One small thing for the hopper. On each side of the rover a printed plastic bracket is propped off a frame upright, and something has to fill the space between them.

The gap is 15 mm, between the upright's flat inner face, 25 mm wide, and the bracket's flat outer face. An M5 screw crosses it from the upright and threads into a brass insert, 6.4 mm across, that sits flush in the bracket. The joint carries about 50 N of gravel and hopper, and shakes a lot, so the screw has to be properly tight without dragging the insert out of the plastic. The piece is put in sideways, by hand, between parts already in place. Two a year.

The insert is the thing to protect. If the spacer touched only plastic, a tight screw would pull the brass out toward it. With a 5.5 mm bore the spacer overlaps the 6.4 mm insert by almost half a millimetre all round, so the screw draws the insert against metal.

Outside it is 12 mm. That gives 89 mm² of section, so even 3 kN in the screw presses its body with only 34 MPa, and it spreads over some of the plastic too while staying well within the upright. The end on the brass is the weak spot: the ring from 5.5 to 6.4 mm is only 8.4 mm², and 3 kN would press it with 357 MPa, where 6061-T6 yields at about 276. So tighten the screw to 1 N m, which is about 1 kN and 119 MPa on that ring. At a friction of 0.15 that still holds 150 N against the joint's 50. Use a screw with a nylon patch against the shaking, and count the 1 N m on top of the patch's drag.

It is cut from 6061-T6 bar on the lathe: drilled, parted off and faced to 14.8 mm, give or take 0.1. A full 15 mm would fill the gap and leave nothing to slide the piece in by; this leaves 0.1 to 0.3 mm, and the screw draws the bracket across it. Facing matters, since ends out of square would tilt the bracket. A printed spacer would cost less, but it would creep and let the screw go slack.

The model, in CadQuery:

```python
"""Knee spacer."""

import cadquery as cq

TUBE = 25
HALF = TUBE / 2
CLEAR = {3: 3.4, 4: 4.5, 5: 5.5, 6: 6.6, 8: 9}
FRAME_Y = 122.5
FRAME_IN = FRAME_Y - HALF
CHEEK_OUT = 85
KNEE_T = 10
PLAY = 0.2  # to slide it in by hand; the screw closes it

d = 12
bore = CLEAR[5]
length = FRAME_IN - CHEEK_OUT - KNEE_T - PLAY

result = cq.Workplane("XY").circle(d / 2).circle(bore / 2).extrude(length)
```
